The lower part of an oil-filled transformer tank is a pan of 4 mm plate, and at 0.35 bar the pressure on it and on the thin wall above, 625 high together, pushes its top edge outward with about 11 N per mm, or about as hard inward in frost; this part stiffens the edge at one end of the tank. Measured from the tank's centre, the pan's end wall has its inner face at 316, and two side ribs, 10 thick with their tops 5 below the pan's edge, have their inner edges 151 to either side and stop at 310 along the tank. The core's clamps are lowered past at 292 from the centre, everything here lies in mineral oil at up to 85 °C, and 1,000 are needed a year.

The pan's edge needs a beam across the 302 mm between the side ribs, and the core must still get past it. A length of S235 flat bar, sawn to 302 and welded in, needs one cut at each end.

It is 16 wide, so its inner edge lies at 316 - 16 = 300 and leaves 8 mm to the core's clamps. It is 10 thick like the side ribs, so the three lie flush. Each end butts on a side rib over 10 of its 16 mm, as those ribs stop at 310.

The bending moment is 11 x 302² / 8 = 125 N m. The bar alone has 10 x 16² / 6 = 427 mm³ and would see about 290 MPa, over the yield of S235. Welded to the pan, with a 40 mm strip of its wall as a flange, it has about 890 mm³ and sees 140 MPa.

The part in FreeCAD (millimetres):

```python
"""End pan rib. X runs across the tank; the origin is the middle of the bar's underside, 308 from the tank's centre and 15 below the pan's edge."""

import FreeCAD as App
import Part
from FreeCAD import Vector

TANK_W = 390
PLATE_T = 4
PAN_RIB_T = 10
LONG_RIB_W = 40
END_RIB_W = 16
END_RIB = (TANK_W - 2 * (PLATE_T + LONG_RIB_W), END_RIB_W, PAN_RIB_T)

length, width, thickness = END_RIB
result = Part.makeBox(length, width, thickness, Vector(-length / 2, -width / 2, 0))
Part.show(result)
```
